A small greenhouse weeding robot has a lift-off cover of 1.52 mm sheet whose skirt slides down past the edge of a 3.04 mm deck; this piece ties the two together and guides the skirt on down from that edge when the cover is lowered blind. Measured from the inner face of the cover wall and the underside of the deck, the deck's edge lies 2.5 mm in, its two 3.4 mm holes for M3 screws 15.3 and 23.3 mm in, and the wall's 3.4 mm hole 11 mm down, all on one centre line, while the skirt ends 18 mm down and needs 0.3 mm of play. People may lift the whole 5 kg robot by its cover, so each of the 80 pieces made a year should stand 50 N alone, in damp air.

Once past the deck's edge, the skirt must not catch on the piece below it, and a lift must not pull the piece off its screws. Placing it under the deck solves the second point: lifting the cover presses it up against the deck.

I cut its side view, 28 x 16 mm, by laser from 9.53 mm 6061 plate. The plate's thickness becomes the width, and the guide ramp comes free with the cut. The outer face stands 2.2 mm beyond the deck's edge. The ramp is 2.4 mm wide and 4.2 mm high, 30 degrees off vertical, so it starts 0.2 mm inside that edge and leaves no step.

Three blind M3 threads, 8 mm deep, are drilled and tapped in a jig. The one from the wall ends about 10 mm in, 3 mm short of the first one from above. At 16 mm high the bracket stays hidden behind the skirt.

The model, in CadQuery:

```python
"""Cover bracket. The origin lies on its outer face, 0.3 mm in from the cover wall, level with the deck's underside; y points up, z out through the wall."""

from math import radians, tan
import cadquery as cq

PITCH = {2.5: 0.45, 3: 0.5, 4: 0.7, 5: 0.8, 8: 1.25}
CORE = {2.5: 2.05, 3: 2.5, 4: 3.3, 5: 4.2}  # tap drills
RUN_OUT = 3  # pitches of drilled hole under a blind thread
COVER_SCREW_Z = 131
DECK_Z = 142
RAMP_W, RAMP_ANGLE = 2.4, 30  # the ramp steers the skirt down from the deck's edge
RAMP_H = RAMP_W / tan(radians(RAMP_ANGLE))
BRACKET_L, BRACKET_W, BRACKET_H, BRACKET_HOLES, BRACKET_THREAD = 28, 9.53, 16, (15, 23), 8


def blind_thread(d, depth):
    """The cutter for a threaded hole down from the origin, with the drill's point."""
    core = CORE[d] / 2
    drilled = depth + RUN_OUT * PITCH[d]
    tip = drilled + core / tan(radians(59))
    return (
        cq.Workplane("XZ")
        .polyline([(0, 0), (d / 2, 0), (d / 2, -depth), (core, -depth), (core, -drilled), (0, -tip)])
        .close()
        .revolve(360, (0, 0, 0), (0, 1, 0))
    )


# the bracket from the side, as (height, way out)
outline = [(0, -BRACKET_L), (0, -RAMP_W), (-RAMP_H, 0), (-BRACKET_H, 0), (-BRACKET_H, -BRACKET_L)]
bracket = cq.Workplane("YZ").polyline(outline).close().extrude(BRACKET_W / 2, both=True)

thread = blind_thread(3, BRACKET_THREAD)
bracket = bracket.cut(thread.translate((0, COVER_SCREW_Z - DECK_Z, 0)))

upright = thread.rotate((0, 0, 0), (1, 0, 0), -90)
for w in BRACKET_HOLES:
    bracket = bracket.cut(upright.translate((0, 0, -w)))

result = bracket
```
